When a floor robot is docked, its station sucks the dust bin empty through this duct to the left flank. Datum: floor under the robot's centre; x left, y rear, z up; mm.

- Stands on the chassis's flat floor at z 25, sealed to it with a bead of sealant.
- Two 2.9 screws into bosses, 6 across, top z 33, at x/y 88/43.8 and 134.5/72.2.
- Foam gaskets at both ends, 20 x 29 with a 14 x 23 window, centred on y 58, z 43.
- Inner gasket: glued to an upright face at x 75.1.
- Outer gasket: glued to a face 159.3 from the centre, square to a radius 21.2 degrees behind the x axis, and leaning in 1 degree at the top.
- Passes gaps 22 wide, y 47 to 69, in the bin well's wall and the chassis's rim.
- Carries dust, hair and crumbs; must not clog.
- 30,000 a year.

The chassis already has a flat floor here, so the duct is only a hood: a roof and walls, open below. It leaves a plain mould upward and has no seam in its roof or walls for hair to catch on. PC-ABS, 2 mm thick, is stiff enough over so narrow a span.

The passage is 16 mm wide at its foot and reaches z 55.5. That is more than the 14 x 23 windows, so whatever enters the duct has room to pass through it. Its upper edges are rounded inside, and it runs straight. But the windows begin at z 31.5, 6.5 mm above the chassis's floor, so on the bare floor crumbs and hair would settle behind the outer window's sill and stay there. A block of closed-cell foam therefore fills that trough, 6.5 mm high and level with the windows' lower edges. It is cut 0.5 mm longer and wider than the passage's foot, so that it grips the walls and leaves no gap for hair. It is pressed into the duct from below, flush with its foot, so the duct places it; a bead of the same sealant glues it to the chassis's floor. The way left above it is 24 mm high and over 15 mm wide, still more than the windows.

Outside it is 20 mm wide at its foot, which fits the 22 mm gaps and backs the gaskets over nearly their whole width. The top, at z 57.5, is level with their upper edge. The inner end is upright, as the bin slides past it. The outer end is cut along the slanted plane given, and the passage ends parallel to it, so that wall stays even. A slide at each end forms face and window.

Two hollow ears sit over the bosses, which place the duct before the screws go in.

The model, in CadQuery:

```python
"""Emptying duct."""

import math
import cadquery as cq

DRAFT = 1
FINE = 0.75
WALL = 2
CORNER = WALL / 2
CLEAR = 3.3
BOSS = 6
RADIUS = 165
REAR_FLOOR = 25
DUCT_EAR_Z = 33
PORT, PORT_AT, PORT_X, PORT_END = (14, 23), (58, 43), 75.1, 159.3  # the duct's outer face stands square to the radius, at PORT_END
PORT_SCREWS = [(88, 43.8), (134.5, 72.2)]
PORT_ANGLE, PORT_TILT = math.asin(PORT_AT[0] / (PORT_END + 1)), math.radians(DRAFT)
PORT_FACE = cq.Plane(
    origin=(PORT_END * math.cos(PORT_ANGLE), PORT_END * math.sin(PORT_ANGLE), PORT_AT[1]),
    xDir=(-math.sin(PORT_ANGLE), math.cos(PORT_ANGLE), 0),
    normal=(
        math.cos(PORT_TILT) * math.cos(PORT_ANGLE),
        math.cos(PORT_TILT) * math.sin(PORT_ANGLE),
        math.sin(PORT_TILT),
    ),
)


def lean(height, draft=DRAFT):
    return abs(height) * math.tan(math.radians(draft))


def screw_caps(body, spots, z0, z1):
    """Hollow ears that sit over the chassis's bosses."""
    foot = cq.Workplane("XY", origin=(0, 0, z0)).pushPoints(spots)
    h, d = z1 - z0, BOSS + 0.8
    ears = foot.eachpoint(cq.Solid.makeCone(5 + lean(h + WALL), 5, h + WALL))
    hollows = foot.eachpoint(cq.Solid.makeCone(d / 2, d / 2 - lean(h), h))
    screws = foot.circle(CLEAR / 2).extrude(h + WALL)
    return body.union(ears).cut(hollows).cut(screws)


def port_window(x0, x1):
    return (
        cq.Workplane("YZ", origin=(x0, 0, 0))
        .center(*PORT_AT)
        .rect(*PORT)
        .extrude(x1 - x0)
        .edges("|X")
        .fillet(2)
    )


def beyond_port():
    """The room outside the duct's slanted outer face."""
    return cq.Workplane(PORT_FACE).rect(50, 60).extrude(40)


def make_emptying_duct():
    y, top = PORT_AT[0], PORT_AT[1] + PORT[1] / 2 + 3
    floor = cq.Workplane("XY", origin=(0, 0, REAR_FLOOR))
    duct = (
        floor.moveTo(PORT_X - 2, y - 10)
        .rect(RADIUS - PORT_X + 2, 20, centered=False)
        .extrude(top - REAR_FLOOR, taper=FINE)
    )
    upright = (
        floor.moveTo(PORT_X, y - 11)
        .rect(RADIUS - PORT_X, 22, centered=False)
        .extrude(top - REAR_FLOOR)
    )
    duct = duct.intersect(upright)  # the inner end is upright
    duct = duct.cut(beyond_port())
    duct = screw_caps(duct, PORT_SCREWS, REAR_FLOOR, DUCT_EAR_Z)
    passage = (
        floor.polyline([(PORT_X + WALL, y - 8), (149.5, y - 8), (143.3, y + 8), (PORT_X + WALL, y + 8)])
        .close()
        .extrude(top - WALL - REAR_FLOOR, taper=FINE)
        .edges("not <Z")
        .fillet(CORNER)
    )
    duct = duct.cut(passage)  # a foam block fills its foot, up to the windows
    return duct.cut(port_window(PORT_X - 1, PORT_X + 3)).cut(port_window(140, RADIUS))


result = make_emptying_duct()
```
